This link carries a heavy robot's elbow, 1,050 mm from the shoulder axis. Datum: shoulder axis and the link's mid-plane, x = 0.

- Drive: a reducer output, 325 mm across, whose end face is at x = +165; sixteen M16 on a 240 mm circle and a 12 mm pin at 146 mm radius.
- Other side: a 200 × 250 × 24 mm support bearing on a neighbour's hub, outer face at x = -115.
- Elbow: two taper roller bearings, 60 × 110 × 23.75 mm, between ears 248 mm apart.
- Column cheeks: 394 mm apart.
- Column stop pads: two, 110 × 40 mm, which catch the link at 75° from upright. Leaning forward, it meets one 181 mm in front of the line of the axes, at x = 45 and 122 mm up the link; leaning back, the other 156 mm behind that line, at x = 135 and 170 mm up.
- Behind the link a parallel rod, 62 mm deep, closes to 171 mm from the line of the axes and must be stopped there.

Torque at the shoulder peaks at 20 kN m, and the rod presses the elbow toward the shoulder with 42 kN. Wrist motor cables must pass along the link. Bending shows up as error at the tool. 400 a year.

Stiffness decides the section. I use a closed box in ductile iron, sand-cast round cores, about 300 mm wide and 270 mm deep a third of the way up, with walls of 18 to 20 mm. There the 20 kN m peak leaves 13.7 kN m, about 8 MPa, and the whole arm bends some 0.2 mm.

The foot is a fork. The right leg has a pocket, 25 mm deep, that centres the reducer output; the left leg takes the support bearing, so the reducer doesn't carry the side load alone. The hub's rim at x = 190 clears the cheek by 7 mm.

At the head, 110 mm seats sunk 38 mm from each side hold the elbow bearings, and the faces at ±118 clear the ears by 6 mm. A boss on the back takes the rod's buffer. The cables run inside the box and leave through the back of the head. The bearing seats are bored, the elbow's two in line.

The model, in CadQuery:

```python
"""Lower arm."""

import math
import cadquery as cq

LOWER_ARM = 1050
CRANK = 420
FOLD = 24
STOCK, DRAFT, LEAD_IN = 4, 1.5, 0.8
PILOT_PLAY = 0.1
TIGHT = 0.02
PITCH = {3: 0.5, 4: 0.7, 5: 0.8, 6: 1, 8: 1.25, 10: 1.5, 12: 1.75, 14: 1.5, 16: 2, 20: 2.5, 22: 1.5, 24: 3}
TAP_DRILL = {3: 2.5, 4: 3.3, 5: 4.2, 6: 5, 8: 6.8, 10: 8.5, 12: 10.2, 14: 12.5, 16: 14, 20: 17.5, 24: 21}


def even(rows):
    """Rows at even steps, on curves that pass through the given ones and never overshoot them: a loft through uneven sections bulges."""
    steps = [math.hypot(b[0] - a[0], max(abs(v - u) for u, v in zip(a[1:], b[1:]))) for a, b in zip(rows, rows[1:])]
    rates = [[(v - u) / h for u, v in zip(a, b)] for a, b, h in zip(rows, rows[1:], steps)]
    slopes = [rates[0], *([2 * p * q / (p + q) if p * q > 0 else 0 for p, q in zip(a, b)] for a, b in zip(rates, rates[1:])), rates[-1]]
    out, count = [], min(max(round(sum(steps) / 15), 20), 40)
    for i in range(count):
        s, k = i * sum(steps) / (count - 1), 0
        while k < len(steps) - 1 and s > steps[k]:
            s, k = s - steps[k], k + 1
        t, h = s / steps[k], steps[k]
        out.append([(1 + 2 * t) * (1 - t) ** 2 * a + t * (1 - t) ** 2 * h * p + t * t * (3 - 2 * t) * b + t * t * (t - 1) * h * q for a, b, p, q in zip(rows[k], rows[k + 1], slopes[k], slopes[k + 1])])
    return out


WAYS = {"+X": ((1, 0, 0), (0, 1, 0)), "-X": ((-1, 0, 0), (0, -1, 0)), "+Y": ((0, 1, 0), (-1, 0, 0)), "-Y": ((0, -1, 0), (1, 0, 0))}
CENTRE = ((0, 0),)


def facing(way, x=0, y=0, z=0):
    """A work plane through a point, looking that way out of the metal."""
    return cq.Plane((x, y, z), WAYS[way][1], WAYS[way][0])


def offset(on, high):
    """The work plane moved along its normal."""
    return cq.Plane(on.toWorldCoords((0, 0, high)), on.xDir, on.zDir)


def both_sides(x, y=0, z=0):
    return [facing("+X", x, y, z), facing("-X", -x, y, z)]


def round_x(x, radius, angle, y=0, z=0):
    """A work plane on a round face about x; the angle runs from +y toward +z."""
    v, w = polar(radius, angle)
    return cq.Plane((x, y + v, z + w), (1, 0, 0), (0, *polar(1, angle)))


def polar(radius, angle):
    return radius * math.cos(math.radians(angle)), radius * math.sin(math.radians(angle))


def ring(circle, count):
    return [polar(circle / 2, 180 / count + 360 * k / count) for k in range(count)]


def oblong(wide, high, r, u=0, v=0):
    return cq.Sketch().push([(u, v)]).rect(wide, high).reset().vertices().fillet(r)


def slab(on, outline, high, edge=0, draft=DRAFT):
    """An outline raised from a plane with draft, its far edge rounded."""
    part = cq.Workplane(on).placeSketch(outline).extrude(high, taper=draft)
    if edge:
        part = part.faces(cq.selectors.DirectionMinMaxSelector(on.zDir)).edges().fillet(edge)
    return part


def turned(profile, on, spots=CENTRE):
    """Round pieces from (diameter, height) points, one at each spot."""
    piece = cq.Workplane("XZ").polyline([(d / 2, z) for d, z in profile]).close().revolve(360, (0, 0, 0), (0, 1, 0)).val()
    return cq.Workplane().newObject([piece.moved(on.location * cq.Location((u, v, 0))) for u, v in spots])


def boss(on, d, high, edge=3):
    """A round boss with draft, d across at its top."""
    body = turned([(0, 0), (d + 2 * high * math.tan(math.radians(DRAFT)), 0), (d, high), (0, high)], on)
    return body.faces(cq.selectors.DirectionMinMaxSelector(on.zDir)).edges().fillet(edge)


def faced(on, d, high=STOCK + 1):
    """A flat face or spot face, d across, cleared to that height above the plane."""
    return turned([(0, 0), (d, 0), (d, high), (0, high)], on)


def seat(on, d, depth):
    """An H7 bore with a lead-in."""
    return turned([(0, -depth), (d, -depth), (d, -LEAD_IN), (d + 2 * LEAD_IN, 0), (0, 0)], on)


def drilled(on, spots, d, depth):
    return turned([(0, -depth - 0.3 * d), (d, -depth), (d, 0), (0, 0)], on, spots)


def tooling(on, spots, d, depth):
    """Through holes that are drilled first: the casting is screwed down by them"""
    return drilled(on, spots, d, depth)


def reamed(on, spots, d, depth):
    return turned([(0, -depth - 0.3 * (d - 0.3)), (d - 0.3, -depth), (d, -depth), (d, 0), (0, 0)], on, spots)


def zero_hole(on, depth=12):
    """One of a pair of 6 H7 holes across a joint. A gauge's pins enter both only at the axis's zero, where the encoder is set"""
    return reamed(on, CENTRE, 6, depth)


def tapped(on, spots, size, depth):
    core, deep = TAP_DRILL[size], depth + 3 * PITCH[size]
    return turned([(0, -deep - 0.3 * core), (core, -deep), (core, -depth), (size, -depth), (size, 0), (0, 0)], on, spots)


BUFFER_HIGH = 24


def clamp_boss(on, high=16):
    return boss(offset(on, -high), 28, high)


ARM_FRONT_STOP = facing("-Y", 45, -181, 122)
ARM_BACK_STOP = facing("+Y", 135, 156, 170)
HUB_FACE, HUB_RIM, HUB_PILOT = 165, 190, 325  # each reducer's output is sunk into its link's hub
HUB_HOLES = ring(240, 16)
HUB_DOWEL = [(0, 146)]

ARM_ROWS = [(0, -168, 172, -110, 178), (170, -140, 172, -114, 168), (330, -108, 164, -143, 161), (480, -96, 151, -172, 157), (660, -88, 134, -180, 153), (820, -82, 110, -156, 146), (925, -80, 92, -113, 113), (LOWER_ARM, -80, 82, -108, 108)]
ARM_ROOM = [(40, -140, 150, -56, 122), (150, -122, 152, -58, 124), (330, -90, 145, -123, 142), (480, -78, 133, -154, 139), (660, -70, 116, -162, 135), (815, -64, 92, -137, 127), (920, -62, 74, -90, 90), (1000, -60, 64, -70, 70), (1080, -54, 54, -68, 68)]
FORK_LEFT, FORK_RIGHT, LEG_FACE, HEAD_FACE = -62, 128, -115, 118
ARM_CLAMPS = [(70, -140, 280), (10, -104, 700)]
FOLD_STOP = facing("+Y", 0, polar(CRANK, FOLD)[1] - 30 - BUFFER_HIGH, LOWER_ARM / 2)  # at both ends of the fold, the rod's shank meets this buffer
ELBOW_NIPPLES, ELBOW_VENTS = ([round_x(x, 85, angle, z=LOWER_ARM) for x in (-102.5, 102.5)] for angle in (-25, 205))  # they open between each cup and its seal

# The socket for a reducer's output, from the hub's rim, then the leg and the head
ARM_BORES = [
    faced(facing("+X", HUB_RIM), 366), faced(facing("+X", HUB_FACE), HUB_PILOT - 10),
    seat(facing("+X", HUB_RIM), HUB_PILOT + PILOT_PLAY, HUB_RIM - HUB_FACE),
    faced(facing("-X", LEG_FACE), 356), seat(facing("-X", LEG_FACE), 250 - TIGHT, 24),
    *[bore for on in both_sides(HEAD_FACE, 0, LOWER_ARM) for bore in (faced(on, 176), seat(on, 110 - TIGHT, 38), seat(on, 100, 47))]]
ARM_HOLES = [
    *[tooling(on, [(0, 420), (0, 700)], 9, 55) for on in both_sides(180)],
    tapped(facing("+X", HUB_FACE), HUB_HOLES, 16, 48), reamed(facing("+X", HUB_FACE), HUB_DOWEL, 12, 15),
    zero_hole(round_x(182, 180, 90)),
    tapped(FOLD_STOP, CENTRE, 10, 17), *[hole for on in ELBOW_NIPPLES + ELBOW_VENTS for hole in (drilled(on, CENTRE, 5, 32), tapped(on, CENTRE, 8, 12))],
    tapped(facing("-Y", 35, -181, 150), [(u, 0) for u in (-45, -15, 15, 45)], 8, 14),
    *[tapped(facing("-Y", x, y - 26, z), CENTRE, 8, 30) for x, y, z in ARM_CLAMPS]]


def box_beam(rows, corner):
    """A box girder along z with round corners; its front and back fall away from the parting at x = 0."""
    lean, sections = math.tan(math.radians(2.5)), []
    for z, back, front, left, right in even(rows):
        points = [(0, -front), (right, lean * right - front), (right, -back - lean * right), (0, -back), (left, lean * left - back), (left, -front - lean * left)]
        face = cq.Face.makeFromWires(cq.Wire.makePolygon([cq.Vector(x, y, z) for x, y in points], close=True))
        sections.append(face.fillet2D(corner, [v for v in face.Vertices() if abs(v.X) > 1]).outerWire())
    return cq.Workplane(obj=cq.Solid.makeLoft(sections))


def arm_skin():
    beam = box_beam(ARM_ROWS, 24)
    hub = boss(facing("+X", 60), 354, HUB_RIM + STOCK - 60, 6)
    head = boss(facing("+X", z=LOWER_ARM), 168, HEAD_FACE + STOCK, 6)

    def in_corner(edge):
        """Whether an edge runs where the hub meets the beam."""
        middle = cq.Vertex.makeVertex(*edge.positionAt(0.5).toTuple())
        return all(middle.distance(body.val()) < 0.01 for body in (beam, hub))

    skin = beam.union(hub, clean=False).edges().filter(in_corner).fillet(10)
    for body in (
        boss(facing("-X", -20), 348, STOCK - LEG_FACE - 20, 6),
        head, head.mirror("YZ"),
        slab(offset(ARM_FRONT_STOP, -20), oblong(130, 62, 8, -10, 19), 20, 3),
        slab(offset(ARM_BACK_STOP, -30), oblong(80, 52, 8, 17), 30, 3),
        boss(offset(FOLD_STOP, -32), 64, 32),
    ):
        skin = skin.union(body, clean=False)
    return skin


def arm_rooms():
    inside = box_beam(ARM_ROOM, 12)
    for spot in ARM_CLAMPS:
        inside = inside.cut(clamp_boss(facing("+Y", *spot)), clean=False)
    return [
        inside,
        slab(facing("-Y", (FORK_LEFT + FORK_RIGHT) / 2, 230, -90), oblong(FORK_RIGHT - FORK_LEFT, 290, 12), 460, draft=0),
        slab(facing("+Y", 0, 100, 110), oblong(72, 200, 30), 100, draft=0),  # the rod lies in this slot with the forearm right up
        slab(facing("+X", -56), oblong(170, 280, 30, 65, 1030), 112, draft=0),  # the harness leaves through the back of the head
        turned([(0, -170), (236, -170), (236, -40), (196, -40), (196, HUB_FACE + STOCK), (HUB_PILOT - 8, HUB_FACE + STOCK), (HUB_PILOT - 8, 240), (0, 240)], facing("+X")),
        cq.Workplane("YZ", origin=(-170, 0, LOWER_ARM)).circle(94 / 2).extrude(340)]


part = arm_skin()
for room in arm_rooms():
    part = part.cut(room, clean=False)
for bore in ARM_BORES:
    part = part.cut(bore, clean=False)
holes = cq.Workplane().newObject([solid for hole in ARM_HOLES for solid in hole.vals()])

result = part.cut(holes, clean=False)
```
